- One of two parallel beams, 380 mm apart, from which a bottle gripper hangs below a robot's wrist. 400 a year.
- Datum: the beam's middle; distances along it.
- Above: an adapter plate covers ±130 mm, with M8 threads at ±35 and ±105. It carries everything. Over the beam with the hose clips it also has two 10 mm dowels at ±70, which stand 7 mm down into the beam and line it up.
- Below: posts at ±200 and ±410, about 170 N on each, doubled when the arm accelerates.
- Cross beams, 50 mm wide, lie on top at ±595 and carry valves and air manifolds, up to 27 N on each end of the beam.
- Hose clips at ±250 on one beam's outer side.
- Posts and beams are set by jig at assembly, so their fixings need some play along the beam.
- Plate above and posts below stand 50 mm apart. Weight counts against payload. Splashes.

Fixings on three sides, some adjustable, ask for slots rather than holes. A standard 50 × 50 mm profile of 6063 has a 10 mm slot on each face. Slot nuts hold posts and cross beams wherever the jig puts them, and the clips snap in. On one rail the upper slot also takes the adapter's dowels.

The length is 1,240 mm, which ends flush with the cross beams. Sawing gives the form. Only the four 9 mm holes at ±35 and ±105 are drilled, right through, so that long bolts clamp the rail to the adapter and can't slide.

Beyond the last bolt the posts bend the rail with 170 × (0.095 + 0.305) = 68 N m. The loaded cross beam adds 27 × 0.49 = 13 N m, and the rail's own weight about 5 N m. On a section modulus of roughly 13,000 mm³ these 86 N m make about 7 MPa, so strength is ample even when it doubles. The stock comes anodised, which suits the wet hall.

CAD program (FreeCAD, mm):

```python
"""Rail, drawn along Z from its middle; its upper side faces +Y."""

import FreeCAD as App
import Part
from FreeCAD import Vector

CLEAR = {3: 3.4, 4: 4.5, 5: 5.5, 6: 6.6, 8: 9, 10: 11, 12: 13.5, 16: 17.5, 20: 22, 24: 25}
PROFILE, SLOT, SLOT_LIP, SLOT_EDGE, RAIL_LONG, RAIL_PITCH = 50, 10.2, 6, 0.5, 1240, 380
ADAPTER_SCREWS = [(sx * RAIL_PITCH / 2, y) for sx in (-1, 1) for y in (-105, -35, 35, 105)]


def corners(long, wide):
    return [(sx * long / 2, sy * wide / 2) for sx in (1, -1) for sy in (1, -1)]


def profile_points():
    """50 x 50 structural profile with four 10 mm T-slots."""
    half, lip = PROFILE / 2, PROFILE / 2 - SLOT_LIP
    side = [(half, 2 - half), (half, -SLOT / 2 - SLOT_EDGE), (half - SLOT_EDGE, -SLOT / 2), (lip, -SLOT / 2), (lip, -10.2), (lip - 4.5, -10.2), (lip - 8, -6.7)]
    side += [(x, -y) for x, y in side[::-1]]
    return [(x * c - y * s, x * s + y * c) for c, s in ((1, 0), (0, 1), (-1, 0), (0, -1)) for x, y in side]


PROFILE_VOIDS = [((0, 0), 10)] + [(spot, 7) for spot in corners(36, 36)]
RAIL_CUTS = {"bolts": [Part.makeCylinder(CLEAR[8] / 2, PROFILE, Vector(0, PROFILE / 2, y), Vector(0, -1, 0)) for x, y in ADAPTER_SCREWS if x > 0]}


def profile(long):
    points = [Vector(x, y, -long / 2) for x, y in profile_points()]
    part = Part.Face(Part.makePolygon(points + points[:1])).extrude(Vector(0, 0, long))
    voids = [Part.makeCylinder(d / 2, long + 2, Vector(x, y, -long / 2 - 1)) for (x, y), d in PROFILE_VOIDS]
    return part.cut(voids)


rail = profile(RAIL_LONG).cut(RAIL_CUTS["bolts"])

result = rail
Part.show(result)
```
